Design the pin on which a deck-lift lever swings through 38 degrees. Its datum is the outboard face of a steel sleeve welded through a frame tube: the sleeve's bore is 16.2 mm, and the tube's inboard face is 70 mm in. Outboard of the datum, the lever's flanged bronze bush, 22 mm in bore, runs from 0.1 to 11.5 mm. Inboard, a 3 mm washer and an M16 lock nut 19.6 mm high are tightened to 60 N m, and tools reach the pin from that side only. If the actuator stalls with one lever taking everything, the pin carries 8 kN across its axis. It works in wet grass, and 1,200 are made a year.

The lever must turn freely while the pin is clamped hard, so the two jobs get separate diameters. A 16 mm shank passes through the sleeve, and a 21.94 mm journal seats its shoulder on the sleeve's face. The journal is 12 mm long, so the nut clamps the shoulder and never the bush. A 28 mm head keeps the lever on.

At the shoulder, 8 kN acts 5.8 mm out: 46 N m, or 115 MPa in the shank. The nut adds about 19 kN of pull, 93 MPa. C45 carries the sum.

The shank runs 27 mm past the tube, enough for washer and nut with over 4 mm to spare. An 8 mm hexagon socket in its tail takes a key that holds the pin while the lock nut turns, so both tools work from inboard. The pin is turned from bar, threaded, and the socket drilled and broached.

CAD program (CadQuery, mm):

```python
"""Pivot pin."""

import math

import cadquery as cq

LEAD = 0.5  # chamfer on the head's rim
TUBE = 50
RAIL_X = 412
RAIL_IN = RAIL_X - TUBE / 2
LINK_T = 10
LINK_X = 447
BIG_BUSH = (22, 25, 32)
PIVOT_SHANK = 16
PIVOT_HEAD = (28, 2.5)
PIVOT_THREAD = 27
JOURNAL = 12
PIVOT_SOCKET, PIVOT_EDGE = (8, 8, 12), 0.3  # a key in the tail holds the pin while its nut gets 60 N m: across flats, depth, drilled depth


def turned(half):
    """The half section (radius, height) of a round piece, revolved about z."""
    return cq.Workplane("XZ").polyline(half).close().revolve(360, (0, 0, 0), (0, 1, 0))


PIVOT_GRIP = LINK_X + LINK_T - RAIL_IN


def pivot_pin_blank():
    """The shoulder is at z = 0; M16 on the end."""
    j, s, (head, high), end = BIG_BUSH[0] / 2 - 0.03, PIVOT_SHANK / 2, PIVOT_HEAD, -PIVOT_GRIP - PIVOT_THREAD
    return turned([(0, end), (s - 1.5, end), (s, end + 1.5), (s, 0), (j - PIVOT_EDGE, 0), (j, PIVOT_EDGE), (j, JOURNAL), (head / 2, JOURNAL),
                   (head / 2, JOURNAL + high - LEAD), (head / 2 - LEAD, JOURNAL + high), (0, JOURNAL + high)])


def hexagon(across, z=0):
    r = across / 2 / math.cos(math.pi / 6)
    corners = [(r * math.cos(k * math.pi / 3), r * math.sin(k * math.pi / 3)) for k in range(6)]
    return cq.Workplane("XY", origin=(0, 0, z)).polyline(corners).close()


flats, deep, drilled = PIVOT_SOCKET
end = -PIVOT_GRIP - PIVOT_THREAD
result = (
    pivot_pin_blank()
    .cut(turned([(0, end), (flats / 2, end), (flats / 2, end + drilled), (0, end + drilled + 0.3 * flats)]))
    .cut(hexagon(flats + 0.1, end).extrude(deep))
)
```
